On each side of a reclining wheelchair back, a foot plate at the hinge and an armrest bracket higher up are both fixed to an upright tube. We want a brace that ties these two plates together behind the tube.

From the foot plate's M8 thread as origin, the bracket's M8 thread is 45 mm to the rear and 115 mm up. Both plates are flush on the outside, where the brace lies. The armrest pivots at 5 mm to the rear and 176 mm up, and its tail sweeps a radius of 55 mm in the same layer, so stay out of that circle.

When the user pushes up on the armrests, the brace may see up to 4 kN along the line between its threads, either way. Nothing moves between its ends. Needed: 600 a year, two per chair. It is in plain view.

Both fixing faces are flush, so a flat strip does the job: S355, 4.76 mm thick, laser-cut and powder coated, held by two M8 screws in 9 mm holes, 123.5 mm apart.

The ends have a 12 mm radius. The upper one stays 61 mm from the armrest's pivot, outside the tail's 55 mm circle. The last corner of CURVED_LINK, at the strip's upper front, lies at (-74.1, 83.5), where the edge runs into the end's radius. At (-74, 86) it would stand 0.65 mm out of the radius and leave a small sharp step in plain view.

The strip is curved, since it shows, and its middle bows about 9 mm to the rear of the straight line. That costs strength: 4 kN x 9.3 mm = 37 N m of bending on top of the direct load. At mid-length it is about 20.4 mm wide, with a slot of 18 x 5 mm along it. The remaining section carries 55 MPa direct and 114 MPa in bending, 169 MPa together, less than half the yield of S355.

The part in FreeCAD (millimetres):

```python
"""Curved link. x runs forward and y up; the brief's origin, the foot plate's thread, is at LINK_LOW."""

import math
import FreeCAD as App
import Part
from FreeCAD import Vector

T5 = 4.76
CLEAR = {3: 3.4, 4: 4.5, 5: 5.5, 6: 6.6, 8: 9, 10: 11}  # clearance holes by screw size
LINK_LOW = (-41, -33)
LINK_TOP = (-86, 82)
CURVED_LINK = [(-97, 80), (-84, 18, 150), (-51, -39), (-32, -27), (-66, 24, 130), (-74.1, 83.5)]  # a fixed brace: the back turns on one pin and doesn't slide
LINK_SLOT_AT, LINK_SLOT = (-71, 20), (18, 5)


def heading(a, b):
    return math.degrees(math.atan2(b[1] - a[1], b[0] - a[0]))


def outline(corners):
    """A face within corners (x, y) or (x, y, radius)."""
    points, ends, edges = [Vector(c[0], c[1], 0) for c in corners], [], []
    for k, corner in enumerate(corners):
        here = points[k]
        back, on = (points[k - 1] - here).normalize(), (points[(k + 1) % len(points)] - here).normalize()
        if len(corner) > 2 and corner[2]:
            half = back.getAngle(on) / 2
            reach = corner[2] / math.tan(half)
            ends.append((here + back * reach, here + (back + on).normalize() * (corner[2] / math.sin(half) - corner[2]), here + on * reach))
        else:
            ends.append((here,))
    for k, end in enumerate(ends):
        if (end[0] - ends[k - 1][-1]).dot(points[k] - points[k - 1]) <= 0:
            raise ValueError(f"no room for the radius at {corners[k]}")
        edges.append(Part.LineSegment(ends[k - 1][-1], end[0]).toShape())
        if len(end) > 1:
            edges.append(Part.Arc(*end).toShape())
    return Part.Face(Part.Wire(edges))


def slot(length, width, t):
    """A slot cutter along x, centred on the origin, by its overall length."""
    x, r = (length - width) / 2, width / 2
    edges = [
        Part.LineSegment(Vector(-x, -r, 0), Vector(x, -r, 0)).toShape(),
        Part.Arc(Vector(x, -r, 0), Vector(x + r, 0, 0), Vector(x, r, 0)).toShape(),
        Part.LineSegment(Vector(x, r, 0), Vector(-x, r, 0)).toShape(),
        Part.Arc(Vector(-x, r, 0), Vector(-x - r, 0, 0), Vector(-x, -r, 0)).toShape(),
    ]
    return Part.Face(Part.Wire(edges)).extrude(Vector(0, 0, t))


link = outline(CURVED_LINK).extrude(Vector(0, 0, T5))
discs = [Part.makeCylinder(12, T5, Vector(*at, 0)) for at in (LINK_LOW, LINK_TOP)]
link = link.multiFuse(discs).removeSplitter()

holes = [Part.makeCylinder(CLEAR[8] / 2, T5, Vector(*at, 0)) for at in (LINK_LOW, LINK_TOP)]
link_slot = slot(*LINK_SLOT, T5)
link_slot.rotate(Vector(0, 0, 0), Vector(0, 0, 1), heading(LINK_LOW, LINK_TOP))
link_slot.translate(Vector(*LINK_SLOT_AT, 0))

result = link.cut(holes + [link_slot]).removeSplitter()
Part.show(result)
```
